The body of a small pendant watch, 300 a year, holds a movement 15.3 mm across and 3 mm high with a 15.1 mm dial, 0.6 mm thick, on its front, under a 15.1 mm domed acrylic crystal. From the face on which the dial rests, the winding stem's axis is 1.6 mm back, with a crown pipe 1.5 mm in diameter and a 4.1 mm crown outside; a hanging ring 4.3 mm across and 1 mm thick is centred 1.9 mm back and 10.8 mm from the watch's axis, opposite the crown, and can be tugged with 5 N; and an 18 mm back cover seats 2.7 mm back, its lip 16.8 mm inside. The cover must come off with a case knife, and lint must stay out.

The fits for movement, dial, crystal and cover are round and share one axis, so the band is turned, from phosphor bronze tube. The ring is soldered on while the band is still rough, and seats, snap and stem hole are cut afterwards, free of heat distortion.

The bore is 15.4 mm, 0.05 mm clear of the movement all round. A 14 mm opening leaves the dial a rim 0.55 mm wide to rest on. The crystal's seat is 15.0 mm, so the crystal presses in.

For the back, a low bead rises to 16.88 mm, 0.08 mm over the lip. It is cut away to two lobes of about 50 degrees, which lets both parts spring oval, and a 0.3 mm deep nick at one lobe takes the knife.

The stem hole is 1.8 mm, clear of the pipe by 0.15 mm, so the dial's seat alone sets the stem's height. Only 0.2 mm is left between hole and shoulder, and 0.12 mm at the broken outer edge, so the hole is reamed to size. The hanging ring is let in 0.35 mm for solder.

The part in OpenSCAD (millimetres):

```openscad
// Case band. Heights (Z) run backward from the top of the crystal; the dial rests at Z = 2.5.

$fn = 96;
BAND_FN = 192;
eps = 0.01;

CASE_R = 9;
EDGE_Z = 2.5;
SEAM_Z = 5.2;
SEAM_BREAK = 0.08;
BEZEL_R = 7.9;
BEZEL_Z = 1.7;
CRYSTAL_R = 7.5;
CRYSTAL_Z = 2.2;
SIGHT_R = 7;
DIAL_Z = 2.5;
BORE_R = 7.7;
SNAP_ROOT = 8.36;
SNAP_BEAD = 8.44;
SNAP_H = 0.5;
WALL_R = 8.1;
WALL_H = 1.15;
// the bead is cut away to two lobes, so that band and back spring oval under a thumb
RELIEF_R = 8.3;
RELIEF_ARC = 120;
// the nick, at one lobe, takes the case knife
NICK_D = 4;
NICK_IN = 0.4;
NICK_DEPTH = 0.3;
NICK_ANGLE = 45;
RELIEFS = [for (side = [90, 270]) NICK_ANGLE + side - RELIEF_ARC / 2];
STEM_HOLE = 1.8;  // reamed clear of the crown's pipe, so that the dial's seat alone sets the stem's height; the crown covers it
BACK_H = 1.9;
EYELET_D = 4.3;
EYELET_T = 1;
EYELET_Y = 10.8;
EYELET_Z = 4.4;
// the eyelet is let into the band
SEAT_D = 6;
SEAT_W = EYELET_T + 0.05;
STEM_H = 1;
FACE_T = 0.4;
GLUE_T = 0.05;
PLATE_T = 0.15;
PLATE_Z = DIAL_Z + FACE_T + GLUE_T;
MOVEMENT_Z = PLATE_Z + PLATE_T;
STEM_Z = MOVEMENT_Z + STEM_H;

function polar(radius, degrees) = radius * [cos(degrees), sin(degrees)];

// The end point is left to the next arc of the outline.
function arc(radius, start, end, centre = [0, 0], steps = 64) =
    [for (i = [0 : steps - 1]) centre + polar(radius, start + (end - start) * i / steps)];

module band() {
    rotate_extrude($fn = BAND_FN)
        polygon([
            [CRYSTAL_R, BEZEL_Z], [BEZEL_R, BEZEL_Z], [CASE_R, EDGE_Z],
            [CASE_R, SEAM_Z - SEAM_BREAK], [CASE_R - SEAM_BREAK, SEAM_Z],
            [SNAP_ROOT, SEAM_Z], [SNAP_BEAD, SEAM_Z + SNAP_H],
            [WALL_R, SEAM_Z + WALL_H], [BORE_R, SEAM_Z + WALL_H],
            [BORE_R, DIAL_Z], [SIGHT_R, DIAL_Z],
            [SIGHT_R, CRYSTAL_Z], [CRYSTAL_R, CRYSTAL_Z]
        ]);
}

module stem_hole() {
    translate([0, 0, STEM_Z])
        rotate([90, 0, 0])
            cylinder(d = STEM_HOLE, h = CASE_R + eps);
}

module relief(start) {
    end = start + RELIEF_ARC;
    end_r = NICK_D / 2;
    mid_r = RELIEF_R + end_r;
    translate([0, 0, SEAM_Z])
        linear_extrude(height = WALL_H + eps)
            polygon(concat(
                arc(RELIEF_R, start, end),
                arc(end_r, end + 180, end, polar(mid_r, end)),
                arc(RELIEF_R + NICK_D, end, start),
                arc(end_r, start, start - 180, polar(mid_r, start))
            ));
}

module nick() {
    rotate([0, 0, NICK_ANGLE])
        translate([CASE_R - NICK_IN + NICK_D / 2, 0, SEAM_Z - NICK_DEPTH])
            cylinder(d = NICK_D, h = BACK_H);
}

module seat() {
    translate([0, EYELET_Y - EYELET_D / 2 + SEAT_D / 2, EYELET_Z - SEAT_W / 2])
        cylinder(d = SEAT_D, h = SEAT_W);
}

difference() {
    band();
    stem_hole();
    for (start = RELIEFS)
        relief(start);
    nick();
    seat();
}
```
